An orchard sprayer carries a tall spray mast at each rear corner. This cross member joins both masts to the frame. Dimensions are from the machine's centreline and the top of the frame rails.

- It lies on two rails, 30 mm wide, centred 215 mm to each side. Their ends are flush with its rear face.
- A 45 mm square mast socket is welded against its front face, centred 440 mm to each side.
- Outboard of each socket, a 30 mm square foot tube butts against the same face, centred 480 mm out.
- Each mast weighs about 10 kg with its gear and may be pushed with 100 N in any direction at its top, 2,025 mm up.
- Nothing may stand more than 550 mm from the centreline.
- Outdoors, in spray and mud. Ten a year.

A fore-and-aft push on a mast twists this beam: 100 N × 2.01 m = 201 N m. A closed section suits that best, so I saw it from 30 × 30 square tube in S235, which welds straight to the rails and is painted with the frame.

With a 3 mm wall the shear stress is 201,000 / (2 × 27² × 3) = 46 MPa. Strength would allow 2 mm, but the beam would then twist a third more, and the mast multiplies any twist. Between rail and socket the 3 mm tube lets the mast's top move about 16 mm. A sideways push bends the beam instead, to about 81 MPa.

It is 990 mm long, so each end finishes flush with the outside of its foot tube. There are no holes: everything is welded on.

The part in build123d (millimetres):

```python
"""Rear beam, along z from one end. The machine's centreline is at z = 495; the top of the rails lies 15 below the tube's axis."""

from functools import cache
from build123d import *

X, Y, Z = Vector(1, 0, 0), Vector(0, 1, 0), Vector(0, 0, 1)
TUBE, WALL = 30, 2
TUBE_INNER_R = 1
REAR_BEAM_HALF = 495
REAR_BEAM_WALL = 3


def at(origin, way=Z, across=None):
    """The place of a piece whose own z points along way and whose own x points across."""
    if across is None:
        across = Y if abs(way.X) > 0.9 else X
    return Plane(Vector(origin), across, way).location


def tube(length, w=TUBE, h=TUBE, wall=WALL, start=0, end=0, holes_x=(), holes_y=()):
    """Steel tube along z. start and end are mitres that rise with x; holes (z, diameter) pass both walls."""
    with BuildPart() as part:
        with BuildSketch(Plane.XY.offset(-w)):
            RectangleRounded(w, h, TUBE_INNER_R + wall)
            RectangleRounded(w - 2 * wall, h - 2 * wall, TUBE_INNER_R, mode=Mode.SUBTRACT)
        extrude(amount=length + 2 * w)
        split(bisect_by=Plane((0, 0, 0), z_dir=Z.rotate(Axis.Y, -start)), keep=Keep.TOP)
        split(bisect_by=Plane((0, 0, length), z_dir=Z.rotate(Axis.Y, -end)), keep=Keep.BOTTOM)
        for way, holes in ((X, holes_x), (Y, holes_y)):
            for z, d in holes:
                with Locations(at((0, 0, z), way)):
                    Cylinder(d / 2, w + h, mode=Mode.SUBTRACT)
    return part.part


@cache
def make_rear_beam():
    return tube(2 * REAR_BEAM_HALF, wall=REAR_BEAM_WALL)


result = make_rear_beam()
```
